Inside a prosthetic limb's plastic cup, this piece holds the cup's floor down on a steel flange.

All heights from the flange's top face, z = 0, on the cup's axis:
- The floor's upper face is a cone that rises outward at 25°, from z = 8.9 at its 38.2 mm hole. It runs into the 58 mm bore with a 10 mm radius.
- A 38 mm steel boss stands through the hole up to z = 18.5. A 37 mm washer on it shifts up to 10 mm off centre and must stay clear.
- Ten M4 screws come up from below to z = 16.3, at 23.5 mm radius. They stand at 0°, ±30° and ±60° from the front, and the same from the back.
- Walking puts 108 N m through the joint. The plastic creeps and its thickness varies.
- Temperature −30 to +35 °C, some damp.
- Output: 200 a year.

The moment should reach the cup's wall as push and pull, without bending the plastic floor. So the ring copies the hollow: a 25° cone that runs into a 10 mm radius, out to 56 mm diameter, close to the wall.

C45 steel gives strong threads in a low section. The ring is turned from bar, drilled, tapped M4 and zinc-plated. It is its own nut, so no loose nuts have to be held inside the cup. Once the plastic has relaxed, the foremost or rearmost screw sees about 108 / (6 × 0.0235) = 770 N. At the screw circle the ring is about 6.5 mm thick.

The top lies at z = 17.5, 1 mm under the shifting washer. The bore is 38.2 mm, free of the boss. The ring therefore lands on plastic alone, and the screws can draw it down whatever the floor's thickness.

The part in build123d (millimetres):

```python
"""Clamp ring. The floor screws' nut. It fills the cup's hollow out to the wall, and draws it down on the bush's flange; z = 0 is that flange."""

import math
from build123d import *

PLATE_TOP = 65
COUPLING = PLATE_TOP + 120
EDGE = 0.5  # lead-ins and broken edges
DISC_TOP = COUPLING + 6
SLIDER_THICK = 4
BUSH_D = 38
BUSH_PLAY = 0.2
FLANGE_THICK = 4
BOSS_TOP = 22.5
CLAMP_RING_D, CLAMP_RING_GAP = 56, 1  # the ring lies so far under the washer and lands on no steel, so that its screws draw it onto any floor
FLOOR_SCREWS, FLOOR_STEP, FLOOR_SCREW_R = 10, 30, 23.5  # half round the front and half round the back, so many degrees apart
FLOOR_SCREW = 4
BUSH_Z = DISC_TOP + SLIDER_THICK
CUP_Z = BUSH_Z + FLANGE_THICK
CUP_BORE = 58
FLOOR_ANGLE, FLOOR_ROUND = 25, 10  # the floor is a cone about the centre of its underside
SOCKET_END = 252
SOCKET_CORNER = 16
CONE_Z = SOCKET_END + SOCKET_CORNER


def corner(sketch, x, y):
    """The corner of a sketch that lies nearest to a point."""
    return sketch.vertices().sort_by_distance((x, y, 0))[0]


FLOOR_FAN = FLOOR_STEP * (FLOOR_SCREWS // 2 - 1)
FLOOR_PLACES = [place.position for middle in (0, 180)
                for place in PolarLocations(FLOOR_SCREW_R, FLOOR_SCREWS // 2, middle - FLOOR_FAN / 2, FLOOR_FAN, endpoint=True)]


def cup_hollow():
    """The room in the cup under the socket, in half section; z = 0 is the floor's underside."""
    rise = CUP_BORE / 2 * math.tan(math.radians(FLOOR_ANGLE))
    with BuildSketch() as half:
        Polygon((0, 0), (CUP_BORE / 2, rise), (CUP_BORE / 2, CONE_Z - CUP_Z), (0, CONE_Z - CUP_Z), align=None)
        fillet(corner(half, CUP_BORE / 2, rise), FLOOR_ROUND)
    return half.sketch


WASHER_Z = BUSH_Z + BOSS_TOP
CLAMP_RING_TOP, FLOOR_BORE = WASHER_Z - CLAMP_RING_GAP - CUP_Z, BUSH_D + BUSH_PLAY

with BuildPart() as ring:
    with BuildSketch(Plane.XZ) as half:
        add(cup_hollow())
        with Locations((FLOOR_BORE / 2, 0)):
            Rectangle((CLAMP_RING_D - FLOOR_BORE) / 2, CLAMP_RING_TOP, align=Align.MIN, mode=Mode.INTERSECT)
        chamfer(corner(half, FLOOR_BORE / 2, 0), EDGE)
    revolve(axis=Axis.Z)
    with Locations(*FLOOR_PLACES):
        Hole(FLOOR_SCREW / 2)

result = ring.part
```
